- Closes the underside of a robot's cast base and carries the clip that holds its wiring.
- Datum: the base's foot face, z = 0, on the axis. Up is into the base.
- Seat: a round recess, 217 mm across and 8 mm deep. Its floor has an O-ring groove of 187.5 mm mean diameter, for 2.5 mm cord, and four M5 threads on a 202 mm circle at 45 degrees.
- Below: the stand's top plate touches z = 0, and its middle, 150 mm across, rises to z = 1.9.
- Clip: 1.5 mm thick, with one M4 x 6 screw at x = -20, y = 38. It can only be screwed on from above.
- Load: the harness's weight, its twist as the arm turns on the base, up to 180 degrees each way, and hand force when it is clamped.
- Dust outside; the base is sealed to IP65.
- Yearly need: 40.

Everything here has to happen within an 8 mm recess. The plate is 4.76 mm thick, so its underside lies at z = 3.24. The stand's raised middle stays 1.3 mm below it. The M5 button heads, 2.75 mm high, also stay inside the recess; under a 6 mm plate they would stick out.

The same thickness gives the clip's M4 screw about six turns of thread, so no nut is needed underneath. The screw enters 4.5 mm and doesn't come through. That thread is the only hole inside the O-ring, and thread lock seals it.

The outline is a 216 mm disc with four 5.5 mm holes, outside the seal. It is laser cut from 5052-H32 and then tapped. The rolled face is smooth enough for the O-ring, and the groove is in the base, so the plate needs no milling.

CAD program (CadQuery, mm):

```python
"""Floor plate. Its underside lies on z = 0 here, which is z = 3.24 from the brief's datum; up is the same."""

import math
import cadquery as cq

CLEAR = {3: 3.4, 4: 4.5, 5: 5.5, 6: 6.6, 8: 9.0, 10: 11.0, 12: 13.5}
SHEET_5 = 4.76


def circle_of(pcd, n, start=0.0):
    return [(pcd / 2 * math.cos(a), pcd / 2 * math.sin(a)) for a in (math.radians(start + 360 * k / n) for k in range(n))]


FLOOR_D = 216
FLOOR_SCREWS = circle_of(202, 4, 45)
HARNESS_CLIP, HARNESS_CLIP_Y = (20, 1.5, 12, 20), 38  # bore, thickness, width, and its screw's offset
FLOOR_PLATE_TAP = 4  # the screw's thread lock seals it

result = (
    cq.Workplane("XY")
    .circle(FLOOR_D / 2)
    .pushPoints(FLOOR_SCREWS)
    .circle(CLEAR[5] / 2)
    .extrude(SHEET_5)
    .cut(
        cq.Workplane("XY")
        .center(-HARNESS_CLIP[3], HARNESS_CLIP_Y)
        .circle(FLOOR_PLATE_TAP / 2)
        .extrude(SHEET_5)
    )
)
```
